This part carries two free-swinging blades under a mower deck and turns at 2,600 rpm.

- Drive: a steel hub, 50 mm in diameter, stands on its upper face and must sit central and square. A 7/16 inch bolt (11.1 mm) passes up through the middle.
- Blade pivots: M12 bolts from below, 215 mm either side of the centre. Each clamps a bush with the blade on it against the lower face.
- Blades: 4 mm thick. A raised wing begins 59 mm outboard of the pivot, so this part must end within 50 mm of it.
- Pull: 6.7 kN outward at each pivot, from blade, bush and bolt.
- Torque: 30 N m, with sudden blows from stones.
- 300 a year. A pivot that works loose is dangerous.

At this speed the part's own mass matters as much as the blades. I use a flat S355 bar, 500 × 70 × 8 mm with round ends, so it is balanced by its shape and ends 35 mm beyond the pivots.

Each half pulls with about 9.6 kN of its own. With 6.7 kN from the pivot that makes 16.3 kN at the middle, where hole and recess leave 391 mm²: 42 MPa. The blades pull about 6 mm below the bar's mid-plane. With the 480 mm³ of section modulus left at the same place, that adds 6,700 × 6 / 480 = 84 MPa of bending. Together this is about a third of the steel's yield; the rest is reserve for blows.

The blank is laser-cut. A recess of 50.05 mm, 2 mm deep, is milled in the upper face; it centres the hub and sets it square before welding. The middle hole is 11.5 mm.

The pivot holes are tapped M12 through the full 8 mm, and a lock nut on top secures each bolt a second time. Powder coat follows welding, with threads and fits masked. The flat seats under the bushes, the lock nuts and the middle bolt are masked too: paint creeps under load, and a bolt that clamps so short a bush would soon lose its tension.

CAD program (build123d, mm):

```python
"""Blade holder. A milled recess centres the hub and sets it square."""

from build123d import *

BLADE_PIVOT_R = 215
HOLDER_T, HOLDER_W, CUTTER_HUB_D, HUB_RECESS, HUB_FIT = 8, 70, 50, 2, 0.05


def holder_blank():
    with BuildPart() as holder:
        with BuildSketch():
            SlotCenterToCenter(2 * BLADE_PIVOT_R, HOLDER_W)
            Circle(11.5 / 2, mode=Mode.SUBTRACT)
            with GridLocations(2 * BLADE_PIVOT_R, 0, 2, 1):
                Circle(6, mode=Mode.SUBTRACT)
        extrude(amount=HOLDER_T)
    return holder.part


with BuildPart() as holder:
    add(holder_blank())
    with Locations((0, 0, HOLDER_T)):
        Hole((CUTTER_HUB_D + HUB_FIT) / 2, HUB_RECESS)

result = holder.part
```
